Between the shoulder axis at z 0 and the elbow axis at z 65 of a classroom robot arm, both along y at x 0 (mm, x forward), this link holds two micro servos and two idle pivots. At each axis the neighbour's cheeks have inner faces at y −17, against the servo's horn, and y 19.9, which turns on a 4 mm shoulder screw with a 0.8 mm head; the horn's face is 18 from the underside of the servo's 2.5 mm ears, the case goes 14.5 beyond that underside, the body is 22.5 × 11.8 with its centre 5.35 from the axis toward mid-link, and the M2 ear holes are 28 apart about that centre. The servos slide in from the front with horns on, the joint holds 0.077 N m and 0.18 at stall, the part must turn within 21 of the shoulder axis at its lower end, and 3,000 are made yearly.

Servos that enter from the front call for a channel with an open front. It is laser cut from 2 mm acrylic and folded hot along both edges.

The horn sits against the cheek at y −17, which puts the outer face of the ears at y −1.5. The driven flange lies on that face. It is cut into three tabs, with a 23 mm gap for each servo body. The ear screws are 28 mm apart and carry 0.18 / 0.028 = 6.4 N each at stall.

The idle flange lies at y 17.3 to 19.3. Inside, it leaves 1 mm between the pivot's head and the servo; outside, 0.6 mm to the cheek. Its pivot holes are 4.1 mm.

The web's back is 10.2 mm behind the axes, so the ears lie on flat sheet, clear of the fold. Both ends run 13 mm past the axes to hold the outer ear screws. The lower corner then sweeps 16.5 mm, inside the 21 mm allowed.

The part in FreeCAD (millimetres):

```python
"""Upper arm."""

import FreeCAD as App
import Part
from FreeCAD import Vector

T = 2
BEND_R = 2
FOLD = BEND_R + T
M2_HOLE = 2.3
SERVO_L, SERVO_W, SERVO_BELOW = 22.5, 11.8, 14.5
SERVO_MID = (SERVO_W - SERVO_L) / 2
EAR_T = 2.5
EAR_PITCH = 28
EAR_HOLES = (SERVO_MID + EAR_PITCH / 2, SERVO_MID - EAR_PITCH / 2)
SERVO_WINDOW = (23, 12.4)
HORN_TOP = 18
DRIVE_CHEEK_Y = -19
EAR_Y = DRIVE_CHEEK_Y + T + HORN_TOP
DRIVE_FLANGE_Y = EAR_Y - EAR_T - T
THIN_HEAD_H, SERVO_ROOM = 0.8, 1  # between the pivot's head and the servo, which slides in with its horn on
IDLE_FLANGE_Y = EAR_Y + SERVO_BELOW + SERVO_ROOM + THIN_HEAD_H + T
PIVOT_D = 4
FLANGE_HOLE = PIVOT_D + 0.1
ARM_L, ARM_END = 65, 13
ARM_SPAN = (-ARM_END, ARM_L + ARM_END)
ARM_FRONT = 6.5
ARM_BACK = -(SERVO_WINDOW[1] / 2 + FOLD)  # the servos' ears lie flat, clear of the fold's radius
ARM_TABS = [(-ARM_END, -SERVO_MID - SERVO_WINDOW[0] / 2),
            (SERVO_WINDOW[0] / 2 - SERVO_MID, ARM_L + SERVO_MID - SERVO_WINDOW[0] / 2),
            (ARM_L + SERVO_MID + SERVO_WINDOW[0] / 2, ARM_L + ARM_END)]


def size(span):
    return span[1] - span[0]


def holes(shape, points, d, y):
    """Drill through a flange whose low side is at y."""
    for x, z in points:
        shape = shape.cut(Part.makeCylinder(d / 2, T + 2, Vector(x, y - 1, z), Vector(0, 1, 0)))
    return shape


def bend(centre, start, height):
    """A square fold about centre, a quarter turn from the start angle."""
    up = Vector(0, 0, 1)
    outer = Part.makeCylinder(FOLD, height, Vector(0, 0, 0), up, 90)
    inner = Part.makeCylinder(BEND_R, height, Vector(0, 0, 0), up, 90)
    fold = outer.cut(inner)
    fold.rotate(Vector(0, 0, 0), up, start)
    fold.translate(centre)
    return fold


def arm_web_panel():
    y0, y1 = DRIVE_FLANGE_Y + FOLD, IDLE_FLANGE_Y - FOLD
    return Part.makeBox(T, y1 - y0, size(ARM_SPAN), Vector(ARM_BACK, y0, ARM_SPAN[0]))


def arm_flange_panel(driven):
    """The driven flange is three tabs, with a servo in each gap."""
    y = DRIVE_FLANGE_Y if driven else IDLE_FLANGE_Y - T
    back = ARM_BACK + FOLD
    panels = []
    for span in ARM_TABS if driven else [ARM_SPAN]:
        panel = Part.makeBox(ARM_FRONT - back, T, size(span), Vector(back, y, span[0]))
        corners = [e for e in panel.Edges
                   if e.CenterOfMass.x > ARM_FRONT - 0.01 and e.BoundBox.YLength > T / 2]
        panel = panel.makeFillet(1.5, corners)
        if driven:
            points = [(0, z) for x in EAR_HOLES for z in (-x, ARM_L + x) if span[0] < z < span[1]]
            panel = holes(panel, points, M2_HOLE, y)
        else:
            panel = holes(panel, [(0, 0), (0, ARM_L)], FLANGE_HOLE, y)
        panels.append(panel)
    return panels


parts = []
for y, side, spans in ((DRIVE_FLANGE_Y, -1, ARM_TABS), (IDLE_FLANGE_Y, 1, [ARM_SPAN])):
    for span in spans:
        centre = Vector(ARM_BACK + FOLD, y - side * FOLD, span[0])
        parts.append(bend(centre, 180 if side < 0 else 90, size(span)))
    parts += arm_flange_panel(side < 0)

result = arm_web_panel().multiFuse(parts).removeSplitter()
Part.show(result)
```
